- Job: the nut that secures a folding pusher propeller on its motor shaft, and the streamlined end behind it.
- Datum: the hub's rear face, on the shaft's axis.
- The shaft stands 8 mm out of the hub, threaded M5.
- Two M3 cap screws, heads 5.5 mm across, lie 7.5 mm either side of the axis and 0.5 mm below the face. They must not be able to back out.
- Beside the face, the blades' roots swing to within 13.5 mm of the axis. Folded back, the blades lie 12.9 mm from it at 7.5 mm behind the face, and 10.5 mm at 22 mm.
- It turns at 8,500 rpm, so it must be balanced. Thrust pushes the hub toward the motor, away from this part.
- Fitted and removed in the field with a plain 3 mm rod.
- Rain and dust; 60 needed each year.

The screw heads reach 10.3 mm from the axis and the blades' roots come in to 13.5 mm. A diameter of 22 mm covers the heads and clears the roots by 2.5 mm; the folded blades pass about 2 mm from the rounded part.

The part is round, so it is turned from aluminium bar. That gives true running at 8,500 rpm. After a 5 mm straight skirt, an arc runs to a 6 mm flat tip, 22 mm from the hub.

The M5 thread is 9.5 mm deep in a 12 mm hole, so the 8 mm of shaft never bottoms and the face clamps the hub. The plain thread alone could work loose as the motor starts and brakes, and would then let the two screws back out, so it is set with low-strength thread-locker, fresh at each fitting; the rod still undoes it. The threads are wiped clean and dry first, and the motor stays off until the thread-locker has cured.

A hole for the rod crosses at 16 mm. At 3 mm it would have no play for a 3 mm rod, so it is drilled 3.2 mm, which leaves 2.4 mm of metal above the threaded hole. It goes right through, so it doesn't upset the balance. The surface slopes there, so each mouth first gets a 5 mm spot face, on which the drill starts square.

CAD program (CadQuery, mm):

```python
"""Spinner."""

import cadquery as cq

PITCH = {1.6: 0.35, 2: 0.4, 2.5: 0.45, 3: 0.5, 4: 0.7, 5: 0.8}
MOTOR_SHAFT = 5
SPINNER_D, SPINNER_LONG, SPINNER_SKIRT, SPINNER_TIP, SPINNER_BORE, SPINNER_THREAD, TOMMY = 22, 22, 5, 3, 12, 9.5, (3.2, 16)  # the tommy hole: diameter, with 0.2 of play for a 3 mm rod, and height
TOMMY_SPOT_D, TOMMY_SPOT_R = 5, 6  # a spot face at each mouth of the tommy hole: diameter, floor from the axis

spinner = (
    cq.Workplane("XZ")
    .moveTo(SPINNER_TIP, SPINNER_LONG)
    .lineTo(0, SPINNER_LONG)
    .lineTo(0, 0)
    .lineTo(SPINNER_D / 2, 0)
    .lineTo(SPINNER_D / 2, SPINNER_SKIRT)
    .tangentArcPoint((SPINNER_TIP, SPINNER_LONG), relative=False)
    .close()
    .revolve(360, (0, 0, 0), (0, 1, 0))
)
spinner = spinner.cut(cq.Workplane("XY").circle(MOTOR_SHAFT / 2).extrude(SPINNER_THREAD))  # M5, set with low-strength thread-locker at each fitting
spinner = spinner.cut(cq.Workplane("XY").circle((MOTOR_SHAFT - PITCH[5]) / 2).extrude(SPINNER_BORE))

for side in (1, -1):
    spinner = spinner.cut(
        cq.Workplane("YZ", origin=(side * TOMMY_SPOT_R, 0, TOMMY[1]))
        .circle(TOMMY_SPOT_D / 2)
        .extrude(side * (SPINNER_D - TOMMY_SPOT_R))
    )
spinner = spinner.cut(
    cq.Workplane("YZ", origin=(0, 0, TOMMY[1])).circle(TOMMY[0] / 2).extrude(SPINNER_D, both=True)
)

result = spinner
```
